A drain valve at the foot of an oil-filled tank needs a cover on its outlet, so that a leaking or wrongly opened valve spills nothing. It comes off whenever oil is drained.

The valve's outlet is a flat DN40 PN6 flange: 130 mm across, 14 mm thick, with four 14 mm holes on a 100 mm circle. Four M12 × 45 bolts with plain nuts, 10.8 mm high, are already used on the valve's other joint; use the same.

The seal is a flat rubber ring, 73.8 mm outside, 50 mm inside and 5 mm thick. It must end up 4 mm thick however hard the bolts are pulled.

Oil pressure is at most 50 kPa. The part stands outdoors. Yearly need: 300.

The rubber must stop at 4 mm, so the blank carries its own stop: a raised land, 4 mm high, that meets the valve's flat flange metal to metal. Inside the land lies a recess 74 mm across, which takes the 73.8 mm ring. The land reaches out to 120 mm and so surrounds the bolt holes. The bolts then clamp straight through solid steel and don't bend the plate.

Pressure hardly matters: 0.05 MPa on a 74 mm circle is 215 N. The plate behind the land is 14 mm thick to suit the bolts. The grip is 14 + 4 + 14 = 32 mm, which leaves 13 mm for a 10.8 mm nut.

It is mild steel S235, turned, since land and recess are both round. Four 14 mm holes on the 100 mm circle match the valve. It is painted against the weather.

The part in FreeCAD (millimetres):

```python
"""Drain blank."""

import FreeCAD as App
import Part
from FreeCAD import Vector
from math import cos, radians, sin

CLEAR = {5: 5.5, 8: 9, 10: 11, 12: 14, 16: 18, 20: 22}
DN40 = (130, 14, 100, 74, 4, 12)  # EN 1092-1 PN6 drilling
DN50 = (125, 14, 125, 82, 4, 12)  # square flange of a 50 mm gas relay
DRUM_END = (530, 10, 500, 484, 16, 10)
SEAL_GAP = 4
LAND_INSET = 5  # the land round a recess ends so far short of the flange's edge


def circle_of(diameter, count, first):
    return [(diameter / 2 * cos(a), diameter / 2 * sin(a)) for a in (radians(first + 360 * k / count) for k in range(count))]


def bolt_circle(kind):
    _, _, circle, _, count, _ = kind
    return circle_of(circle, count, 0 if kind == DRUM_END else 180 / count)


def plate(kind, inset, z, height):
    half = kind[0] / 2 - inset
    if kind == DN50:
        box = Part.makeBox(2 * half, 2 * half, height, Vector(-half, -half, z))
        corners = [e for e in box.Edges if e.BoundBox.ZLength > height / 2]
        return box.makeFillet(14 - inset, corners)
    return Part.makeCylinder(half, height, Vector(0, 0, z))


kind = DN40
bore = 0
thickness = None
tapped = False
land = True

_, standard, _, recess, _, thread = kind
height = thickness or standard
part = plate(kind, 0, 0, height)
if land:
    ring = plate(kind, LAND_INSET, -SEAL_GAP, SEAL_GAP)
    ring = ring.cut(Part.makeCylinder(recess / 2, SEAL_GAP + 2, Vector(0, 0, -SEAL_GAP - 1)))
    part = part.fuse(ring).removeSplitter()

holes = [(x, y, (thread if tapped else CLEAR[thread]) / 2) for x, y in bolt_circle(kind)]
if bore:
    holes.append((0, 0, bore / 2))
for x, y, radius in holes:
    part = part.cut(Part.makeCylinder(radius, height + SEAL_GAP + 2, Vector(x, y, -SEAL_GAP - 1)))

result = part
Part.show(result)
```
